Three transformer coils are clamped endwise between two steel clamps. Beams beside the core, two at each end of the coils, carry the force past the core's yoke, which must stay unloaded.

Datum: y from the middle coil's axis, x outward from the core's side, z from the clamp's face toward the coils.
- Bearers 20 mm wide rest on the beam at z = 78. Coils are 262 mm apart, with bearers 74 and 109 mm to each side of every coil's axis.
- The clamp's flange is at x = 75, with a 5 mm radius in its corner.
- M12 rods pass upright at x = 53, y = ±416 (5 kN each) and x = 65, y = ±131 (10 kN each).
- Live leads cross within 57 mm of each coil's axis, up to 5 mm into the beam's height. Oil from the coils must pass there too.
- Oil reaches 100 °C; leads carry up to 10 kV.
- 1,200 beams a year.

Live leads cross close to the beam, so steel is out. Densified wood insulates, stands hot oil and takes the pressure: 30 kN of rod force over 12 bearers is 2.5 kN each on average, or 2,500 / (20 x 70) = 1.8 MPa.

The section is 70 x 78 mm. The height brings the bearers' force past the yoke, and the width stops where the clamp's bend begins.

Over each coil a notch 124 mm wide and 30 mm deep lets leads and oil through. It ends 2 mm short of the nearest bearers, which keep their full seat. The 48 mm of wood left there is bent by 5 kN x 154 mm - 2.5 kN x 183 mm = 312 N·m, giving 312,000 / (70 x 48² / 6) = 12 MPa, which is low for this wood.

The beam is 832 mm long and ends on the outer rods' centres, with a half-round fork of 16 mm round each. The inner rods stand so near the outer face that a hole would break out, so they get open grooves 16 mm wide. Notches, forks and grooves are cut on a router.

The part in CadQuery (millimetres):

```python
"""Coil beam. Carries the coils' bearers past the core, which takes no load; oil and leads pass its notches, and the tie rods its forked ends and two grooves.

Here x counts from the middle of the core, so the brief's x = 0, the core's side, lies at x = 175; y and z are the brief's."""

import cadquery as cq

RIBBON_W = 170
ROW_GAP = 10
BUILD = 55
BAND_T = 1
INNER_WINDOW = 150
LEG = BUILD + BAND_T
COIL_PITCH = INNER_WINDOW + 2 * LEG
COIL_YS = [i * COIL_PITCH for i in (-1, 0, 1)]
BARRIER_YS = [i * COIL_PITCH for i in (-0.5, 0.5)]
CORE_X = RIBBON_W + ROW_GAP / 2
FRAME_T = 5
CLAMP_X = 255
BEAM_H = 78
TIE_X = 228
TIE_Y = 416
MID_TIE_X = 240
BEAM_L, BEAM_W, BEAM_FORK = 2 * TIE_Y, CLAMP_X - 2 * FRAME_T - CORE_X, 16
NOTCH_W = 124
NOTCH_H = 30
SIDES = (-1, 1)

beam = cq.Workplane("XY", origin=(CORE_X, 0, 0)).box(
    BEAM_W, BEAM_L, BEAM_H, centered=(False, True, False)
)
notches = (
    cq.Workplane("YZ", origin=(CORE_X, 0, 0))
    .pushPoints([(y, BEAM_H) for y in COIL_YS])
    .rect(NOTCH_W, 2 * NOTCH_H)
    .extrude(BEAM_W)
)
forks = (
    cq.Workplane("XY")
    .pushPoints([(TIE_X, s * TIE_Y) for s in SIDES])
    .circle(BEAM_FORK / 2)
    .extrude(BEAM_H)
)
grooves = (
    cq.Workplane("XY")
    .pushPoints([(MID_TIE_X, y) for y in BARRIER_YS])
    .rect(BEAM_FORK, BEAM_FORK)
    .extrude(BEAM_H)
)

result = beam.cut(notches).cut(forks).cut(grooves)
```
